- Holds the mains cord inside a kettle's power base, so that a pull never reaches the terminals.
- Datum: the housing floor under the cord, with the cord's centre line.
- Cord: round PVC, 7.2 mm, lying on the floor.
- Housing: two bosses, 8 mm either side of the centre line, with seats 6 mm above the floor and pilot holes for 3 mm screws. The screw heads are 5.7 mm across.
- Load: a 60 N pull on the cord, repeated, without slip or damage to the sheath.
- Close to live conductors; warm and at times damp.
- One per kettle, 200,000 a year.

The clamp has to keep pressing on soft PVC for years beside live wires, so it should be stiff, insulating and flame-retardant. I choose glass-filled nylon, PA6-GF30 V0, injection moulded.

It is a bar 24 mm long, 8 mm wide and 2 mm thick, with two 3.3 mm holes at 16 mm. On the 6 mm seats the plain bar already flattens the 7.2 mm cord. Two teeth across the cord, 0.6 mm high, narrow the gap to 5.4 mm and bite locally without cutting deep. The bar bends most in the middle, so two ribs 2 mm high stand on top of it there. They are 9.2 mm long and fit between the screw heads, which leave 10.3 mm. Holding 60 N depends on the cord's sheath and has to be tested.

The model, in FreeCAD:

```python
"""Cord clamp. The cord runs along x; z = 0 is the bar's underside, on the seats 6 mm above the housing floor."""

import FreeCAD as App
import Part
from FreeCAD import Vector

WALL = 2
CLEAR = 3.3
CORD_D = 7.2
CLAMP_Y = 8
END_R = 4

right_bottom = Vector(END_R, -CLAMP_Y, 0)
right_top = Vector(END_R, CLAMP_Y, 0)
left_top = Vector(-END_R, CLAMP_Y, 0)
left_bottom = Vector(-END_R, -CLAMP_Y, 0)

outline = Part.Wire([
    Part.LineSegment(right_bottom, right_top).toShape(),
    Part.Arc(right_top, Vector(0, CLAMP_Y + END_R, 0), left_top).toShape(),
    Part.LineSegment(left_top, left_bottom).toShape(),
    Part.Arc(left_bottom, Vector(0, -CLAMP_Y - END_R, 0), right_bottom).toShape(),
])
clamp = Part.Face(outline).extrude(Vector(0, 0, WALL))
for y in (-CLAMP_Y, CLAMP_Y):
    clamp = clamp.cut(Part.makeCylinder(CLEAR / 2, WALL + 2, Vector(0, y, -1)))

teeth = [
    Part.makeBox(1.2, CORD_D + 1, 0.6, Vector(x - 0.6, -(CORD_D + 1) / 2, -0.6))
    for x in (-2.5, 2.5)
]

ribs = [
    Part.makeBox(1.2, CORD_D + 2, 2, Vector(x - 0.6, -(CORD_D + 2) / 2, WALL))
    for x in (-2.5, 2.5)
]

result = clamp.multiFuse(teeth + ribs).removeSplitter()
Part.show(result)
```
